A sputter cathode at up to 600 V must glow only on its target. Design the earthed hood round it, which also leads argon up to the target's rim.

Datum: the target's seat, z toward the wafer. The live parts are 68 across, from z -23 up to the top of the target's clamp at z 4.98; below them an insulator of the same width reaches down to z -35. The clamp's mouth is 49 across there, and the target must stay in view through it. The hood should stand 1.5 to 3 from the live parts all over; in a wider gap the plasma can strike.

It mounts on an earthed base with a spigot 71.9 across, from z -41 to -35, above a shoulder 75 across. The spigot has two M3 threads on opposite sides at z -38. The hood sees high vacuum, heat and coating, and is often taken off and bead-blasted. Sixty a year.

A gap of 2 all round sits inside the allowed band with room for error on both sides. It gives a bore of 72, which also slips over the 71.9 spigot and so centres the hood on the cathode. At the top the lip's underside is at z 6.98, again 2 above the clamp.

The lip's opening is 52: it covers most of the clamp's face but stays outside its 49 mouth, so the target is in full view. Argon has only that ring-shaped gap to leave by, right at the target's rim.

Wall and lip are 1.5 thick, enough to keep their shape through repeated blasting. The foot stands on the base's shoulder, which sets the upper gap without adjustment. Two 3.4 holes at z -38 take the screws.

Everything but those holes is round, so it is turned from 304. The outer top corner is rounded by 1.

The model, in OpenSCAD:

```openscad
// Earth shield. Also the gas hood: argon rises inside it to the target's rim.

$fn = 180;

CLEAR_3 = 3.4;  // clearance hole for M3
TARGET_T = 3.18;
CATHODE_D = 68;
CATHODE_H = 18;
YOKE_T = 5;
INSULATOR_T = 12;
DARK_SPACE = 2;
INSULATOR_Z = -CATHODE_H - YOKE_T - INSULATOR_T;

SHIELD_BORE = CATHODE_D + 2 * DARK_SPACE;
SHIELD_FOOT = INSULATOR_Z - 6;
CLAMP_TOP = TARGET_T + 1.8;

lip = CLAMP_TOP + DARK_SPACE;
wall = 1.5;
lip_bore = 52;
rim_r = 1;  // rounding of the top outer edge

module shield_profile() {
    outer_r = SHIELD_BORE / 2 + wall;
    top = lip + wall;
    polygon(concat(
        [[SHIELD_BORE / 2, SHIELD_FOOT], [outer_r, SHIELD_FOOT]],
        [for (i = [0 : 16])
            let (a = i * 90 / 16)
            [outer_r - rim_r + rim_r * cos(a), top - rim_r + rim_r * sin(a)]],
        [[lip_bore / 2, top], [lip_bore / 2, lip], [SHIELD_BORE / 2, lip]]
    ));
}

module shield() {
    difference() {
        rotate_extrude() shield_profile();

        // screw holes through both sides of the foot
        translate([0, 0, SHIELD_FOOT + 3])
            rotate([90, 0, 90])
                cylinder(d = CLEAR_3, h = 80, center = true);
    }
}

shield();
```
